While a fitter hangs a two-jaw wire clamp on the main, the tap side must stay open; on further tightening, whatever holds it open must give way and drop off. Design that piece. 200,000 a year.

Measure from the lower jaw's inner face and the bolt axis. The lower jaw's front wall is 20.5 mm from the axis at the face and leans in to 18.7 at 12.1 below. It has two hexagon holes, 2.5 across flats, 11 apart, 3.2 below the face; their floors lie 16.2 from the axis. The upper jaw's skirt comes down 5 mm above the face; its edge lies 23 to 25 mm from the axis. Nothing may stand beyond 25.5.

It should let go at about 425 N from the skirt. Before that it must not tip, and the skirt must find its place again after being lifted 4.4 mm.

The piece has to break cleanly, so it is polystyrene, which is brittle and cheap to mould.

Two round pins, 2.6 mm in diameter, press into the 2.5 mm hexagon holes. Together they have 10.6 mm² of section; 425 N puts 40 MPa of shear on them. The face plate stands 2.3 mm off the top of the leaning wall, so two blocks carry the pins right up to it. Without the blocks the pins would bend across that gap, and the breaking load would scatter more.

The skirt stands on the plate's top edge, 22 mm long and 2.2 mm thick. Behind the skirt a tongue rises 6.5 mm, which stops the plate from tipping outward. It still reaches 2.1 mm above the skirt's edge after a lift of 4.4 mm, so the skirt finds its place again. A chamfer on the tongue leads the skirt on at assembly.

The pins taper along the pull, so the mould needs no slides.

The model, in OpenSCAD:

```openscad
// Spacer. The skirt stands on its top edge, z = 0, and holds the tap side open until the two pins shear.
// z = 0 lies 5 mm above the lower jaw's inner face; y = 0 is the plate's back, 22.8 mm in front of the bolt axis, and +y points to the bolt.

$fn = 96;
eps = 0.01;

GUIDE_DRAFT = 0.6;
CORNER_R = 0.8;
LOWER_FACE = 29.5;
JAW_GAP = 23.0;
UPPER_FACE = LOWER_FACE + JAW_GAP;
ROOM_W = 45.6;
SKIRT_H = 18.0;
LOWER_W = 41.0;
LOWER_EAVE_Y = 18.7;  // the walls lean in, so that the skirt can rock past them
LOWER_EAVE_H = 12.1;
SPACER_L = 22.0;
SPACER_H = 10.2;
SPACER_T = 2.2;
SPACER_R = 1.5;
EDGE_R = 0.4;
ARCH_L = 8.0;
ARCH_H = 6.8;
ARCH_R = SPACER_R / 3;
DIMPLE_X = 5.9;
DIMPLE_D = 1.2;
DIMPLE_DEPTH = 0.3;
DIMPLE_DROP = 4.0;
PIN_X = 5.5;  // break pins
PIN_D = 2.6;
PIN_L = 4.0;
PIN_DROP = 8.2;
PIN_CHAMFER = 0.3;
BLOCK_L = 3.0;  // carry the pins up to the jaw's wall, so that they shear and don't bend
BLOCK_H = 5.4;
BLOCK_DROP = 7.1;
BLOCK_R = 1.5 * CORNER_R;
TONGUE_L = 18.0;
TONGUE_H = 6.5;
TONGUE_T = 2.1;
TONGUE_FOOT = 3.0;
LEAD_W = 1.2;
LEAD_H = 1.8;
SPACER_TOP = UPPER_FACE - SKIRT_H;
SPACER_Y = ROOM_W / 2;
STAND_OFF = SPACER_Y - LOWER_W / 2;

BAR_H = SPACER_H - ARCH_H;  // what is left above the arch

// The rounded front edge: how far the outline has drawn in, and at which height
EDGE_STEPS = [0 : 3.75 : 90];
function inset(a) = EDGE_R * (1 - cos(a));
function level(a) = SPACER_T - EDGE_R + EDGE_R * sin(a);

module both_sides() {
    for (s = [0, 1]) mirror([s, 0, 0]) children();
}

module leg() {
    hull() for (a = EDGE_STEPS) linear_extrude(level(a)) hull() {
        for (x = [ARCH_L / 2 + SPACER_R, SPACER_L / 2 - SPACER_R])
            translate([x, SPACER_R - SPACER_H]) circle(SPACER_R - inset(a));
        translate([ARCH_L / 2 + inset(a), -SPACER_H / 2])
            square([(SPACER_L - ARCH_L) / 2 - 2 * inset(a), SPACER_H / 2 - inset(a)]);
    }
}

module bar() {
    hull() for (a = EDGE_STEPS) linear_extrude(level(a))
        translate([-PIN_X, inset(a) - BAR_H]) square([2 * PIN_X, BAR_H - 2 * inset(a)]);
}

// Fillet in the upper corner of the arch
module arch_corner() {
    translate([ARCH_L / 2 - ARCH_R, -BAR_H - ARCH_R, 0]) difference() {
        cube([2 * ARCH_R, 2 * ARCH_R, SPACER_T]);
        rotate_extrude() polygon(concat(
            [[0, -eps], [ARCH_R, -eps]],
            [for (a = EDGE_STEPS) [ARCH_R + inset(a), level(a)]],
            [[ARCH_R + EDGE_R, SPACER_T + eps], [0, SPACER_T + eps]]
        ));
    }
}

module plate() {
    rotate([90, 0, 0]) difference() {
        union() {
            bar();
            both_sides() {
                leg();
                arch_corner();
            }
        }
        both_sides() translate([DIMPLE_X, -DIMPLE_DROP, SPACER_T - DIMPLE_DEPTH])
            cylinder(h = DIMPLE_DEPTH + eps, d = DIMPLE_D);
    }
}

module block() {
    length = 2 * STAND_OFF;
    translate([PIN_X, -eps, -BLOCK_DROP]) rotate([-90, 0, 0]) hull()
        for (x = [-1, 1], y = [-1, 1])
            translate([x * (BLOCK_L / 2 - BLOCK_R), y * (BLOCK_H / 2 - BLOCK_R), 0])
                cylinder(h = length + eps, r1 = BLOCK_R, r2 = BLOCK_R - length * tan(GUIDE_DRAFT));
}

// All that lies behind the lower jaw's leaning wall
module wall() {
    translate([0, STAND_OFF, LOWER_FACE - SPACER_TOP])
        rotate([atan2(LOWER_W / 2 - LOWER_EAVE_Y, LOWER_EAVE_H), 0, 0])
            translate([-SPACER_L / 2, 0, -SPACER_H]) cube([SPACER_L, SPACER_H, 2 * SPACER_H]);
}

module pin() {
    r = PIN_D / 2;
    tip_r = r - PIN_L * tan(GUIDE_DRAFT);
    shoulder = PIN_L - PIN_CHAMFER * cos(GUIDE_DRAFT);
    translate([PIN_X, STAND_OFF, -PIN_DROP]) rotate([-90, 0, 0]) rotate_extrude()
        polygon([[0, 0], [r, 0], [r - shoulder * tan(GUIDE_DRAFT), shoulder],
                 [tip_r - PIN_CHAMFER, PIN_L], [0, PIN_L]]);
}

module tongue() {
    rotate([90, 0, 90]) linear_extrude(TONGUE_L, center = true)
        polygon([[-eps, -TONGUE_FOOT], [TONGUE_T, -TONGUE_FOOT], [TONGUE_T, TONGUE_H], [LEAD_W, TONGUE_H],
                 [0, TONGUE_H - LEAD_H], [0, 0], [-eps, 0]]);
}

union() {
    plate();
    // Blocks up to the lower jaw's leaning wall, and the pins on them
    difference() {
        both_sides() block();
        wall();
    }
    both_sides() pin();
    // The tongue keeps the spacer from tipping, and stays behind the skirt when the bolt is opened; its chamfer leads the skirt on
    tongue();
}
```
